Each end of a wound motor stator needs a part that guides the coils round the teeth and keeps them off the steel. The stack's end face is the datum: bore 57 mm, outside 110.1 mm, twelve teeth 8.5 mm wide from 31 to 47.3 mm off the axis with tips 12.2 mm wide, and three notches 4 mm wide and 2.5 mm deep in the rim, behind every fourth tooth. Slot liners 0.25 mm thick stand 3 mm out along the teeth's flanks. The coils, 1.35 mm over the enamel, build up 2.5 mm at the tips and 6.8 mm at the slot's floor. At one end a flat carrier rests on the part, with 2.2 mm locating holes at eleven of the teeth, 48.3 mm out along the tooth's middle line and 8.5 mm beside it. A 55.8 mm rotor slides through, and one end must pass a 109 mm bore. The winding reaches about 125 °C; 12,000 parts are needed a year.

Both ends use the same moulding, so one tool serves. PPS-GF40 stays stiff at 125 °C and fills thin walls.

Each tooth gets a saddle of the tooth's own 8.5 mm width, so the liners' cuffs lie flat on it. It is straight for 3 mm and then rounds with a 1.5 mm radius, which keeps the wire from a sharp bend. From below it is cored out to walls of about 2 mm.

The coil's top lies 7.3 mm above the stack at the tips and 11.5 mm at the slot's floor. An inner cheek 8.5 mm high and an outer wall 12.7 mm high each stand 1.2 mm over it, so the turns cannot slip off. The inner cheek starts 28.9 mm from the axis, 1 mm clear of the rotor.

Three keys, 3.9 mm wide and 3 mm long, drop into the notches and set the angle. They end at 54.2 mm radius and pass the 109 mm bore. Pegs of 1.6 mm on the wall locate the carrier.

The model, in CadQuery:

```python
"""End insulator. A twelve-sided wall with a saddle on each tooth. It has the slots' outline, so that the liners' cuffs lie on it and the coils on the liners."""

import math
import cadquery as cq

PIN_D = 4
TEETH = 12
STATOR_D = 110
TOOTH_W, YOKE_X, SLOT_R = 8.5, 47.3, 0.5
NECK_X, TIP_W, TIP_SLOPE = 31, 12.2, 30
TIP_X = NECK_X - (TIP_W - TOOTH_W) / 2 * math.tan(math.radians(TIP_SLOPE))
NOTCH_W, NOTCH_DEPTH, NOTCHES = PIN_D, 2.5, 3  # behind the teeth: they index the stack for winding and set its insulators; one also takes the 4 mm pin that keys the stack to the motor's frame
LINER_CUFF = 3
SADDLE_R = 1.5
SADDLE_H = LINER_CUFF + SADDLE_R
CHEEK_T, OUTER_CHEEK_H, INNER_CHEEK = 2, 12.7, (28.9, 8.5)  # inner: its face toward the rotor, and height
KEY_END, KEY_L, KEY_T = 54.2, 3, 1.5  # set the insulator in the stack's notches
PEG_D, PEG_H, PEG_AT = 1.6, 2, (YOKE_X + CHEEK_T / 2, 8.5)


def corners(flat):
    """The corners of a polygon with a side behind each tooth, at the distance flat from the axis."""
    radius = flat / math.cos(math.pi / TEETH)
    angles = [(2 * i + 1) * math.pi / TEETH for i in range(TEETH)]
    return [(radius * math.cos(a), radius * math.sin(a)) for a in angles]


# the wall thins upward on both sides
bore_top = YOKE_X + OUTER_CHEEK_H * math.tan(math.radians(0.5))
bore = (
    cq.Workplane("XY", origin=(0, 0, OUTER_CHEEK_H))
    .polyline(corners(bore_top))
    .close()
    .extrude(-OUTER_CHEEK_H, taper=0.5)
)
cheek = (
    cq.Workplane("XY")
    .polyline(corners(YOKE_X + CHEEK_T))
    .close()
    .extrude(OUTER_CHEEK_H, taper=0.5)
    .cut(bore)
)

side = [(INNER_CHEEK[0], TIP_W / 2), (TIP_X, TIP_W / 2), (NECK_X, TOOTH_W / 2 + 0.1)]
nose = (
    cq.Workplane("XY")
    .polyline([(x, -y) for x, y in side] + side[::-1])
    .close()
    .extrude(INNER_CHEEK[1], taper=0.5)
)
hollow = (
    cq.Workplane("XY", origin=((NECK_X + YOKE_X) / 2, 0, 0))
    .placeSketch(cq.Sketch().rect(YOKE_X - NECK_X - 1, TOOTH_W - 2 * CHEEK_T).vertices().fillet(1))
    .extrude(SADDLE_H - CHEEK_T, taper=2)
)
peg = cq.Solid.makeCone(PEG_D / 2, PEG_D / 2 - 0.15, PEG_H, cq.Vector(*PEG_AT, OUTER_CHEEK_H))
cap = (
    cq.Workplane("XY", origin=(TIP_X, 0, 0))
    .box(PEG_AT[0] - TIP_X, TOOTH_W, SADDLE_H, centered=(False, True, False))
    .edges("|X and >Z")
    .fillet(SADDLE_R)
    .union(nose)
    .cut(hollow)
    .union(cq.Workplane(obj=peg))
)

key_foot = KEY_END - STATOR_D / 2 + NOTCH_DEPTH - SLOT_R
key = (
    cq.Workplane("XY", origin=(PEG_AT[0], 0, 0))
    .box(KEY_END - PEG_AT[0], NOTCH_W - 0.1, KEY_T, centered=(False, True, False))
    .union(
        cq.Workplane("XY", origin=(KEY_END - key_foot, 0, -KEY_L))
        .box(key_foot, NOTCH_W - 0.1, KEY_L, centered=(False, True, False))
    )
)

caps = cq.Workplane("XY").polarArray(0, 0, 360, TEETH).eachpoint(lambda loc: cap.val().moved(loc))
keys = cq.Workplane("XY").polarArray(0, 0, 360, NOTCHES).eachpoint(lambda loc: key.val().moved(loc))
insulator = cheek.union(caps).union(keys)

result = insulator
```
